- What it does: lengthens the bearing of a 45 mm link pin under a grapple tine.
- Datum: the tine's underside, on the pin's axis. The tine is 25 mm thick and has a bush of its own; the boss is welded beneath it.
- Bush for the boss: hardened steel, 45 × 50 mm, 25 mm long.
- Load: the link pulls about 120 kN at peak pressure, its middle 41.5 mm above the datum, so it tips the pin.
- Room: with the jaws shut, a 110 mm cylinder lies alongside. Its axis is 58 mm below the datum and 78 mm to the side.
- The pin swings in it at every stroke, in grit; it must take grease.
- Needed: 150 a year.

The link pulls above the tine, so the boss takes the tipping reaction. The link's middle is 29 mm above the tine's middle, and a 25 mm boss has its own middle 25 mm below. That makes 120 × 29 / 25 = 139 kN.

The cylinder limits the wall. At the boss's lower edge the barrel is 44 mm wide to each side, so the radius can be 34 mm at most. I take 31 mm, a 62 mm boss, and keep 3 mm of air.

With a 50 mm bore the wall is 6 mm, and the grease hole takes 8 mm of height out of one side. The pin presses midway between the two sides, so that side still carries half: 69,500 / (6 × (25 − 8)) = 681 MPa. S355 would yield, so the boss is turned from quenched and tempered 42CrMo4 hollow bar, which yields at about 750 MPa, only a tenth more. The price is that it must be preheated for welding.

The seat is bored after welding, in line with the tine's. An M8 × 1 grease hole enters at half height.

CAD program (CadQuery, mm):

```python
"""Crank boss, with its seat as bored after welding. z = 0 is its lower face, 25 mm below the tine's underside."""

import math
import cadquery as cq


def polar(r, angle):
    return r * math.cos(math.radians(angle)), r * math.sin(math.radians(angle))


GREASE_D = 8  # DIN 71412 nipple
SEAT_45 = 50
LINK_T = 25
CRANK_GREASE_ANGLE = 200
CRANK_BOSS_D = 62
CRANK_BOSS_L = 25

wall = (CRANK_BOSS_D - SEAT_45) / 2

boss = (
    cq.Workplane("XY")
    .circle(CRANK_BOSS_D / 2)
    .circle(SEAT_45 / 2)
    .extrude(CRANK_BOSS_L)
    .edges("%CIRCLE")
    .chamfer(0.8)
)

# grease hole, with its thread at the major diameter
grease_plane = cq.Plane(
    origin=(*polar(CRANK_BOSS_D / 2, CRANK_GREASE_ANGLE), LINK_T / 2),
    xDir=(0, 0, 1),
    normal=(*polar(-1, CRANK_GREASE_ANGLE), 0),
)
grease_hole = cq.Workplane(grease_plane).circle(GREASE_D / 2).extrude(wall + 3)

result = boss.cut(grease_hole)
```
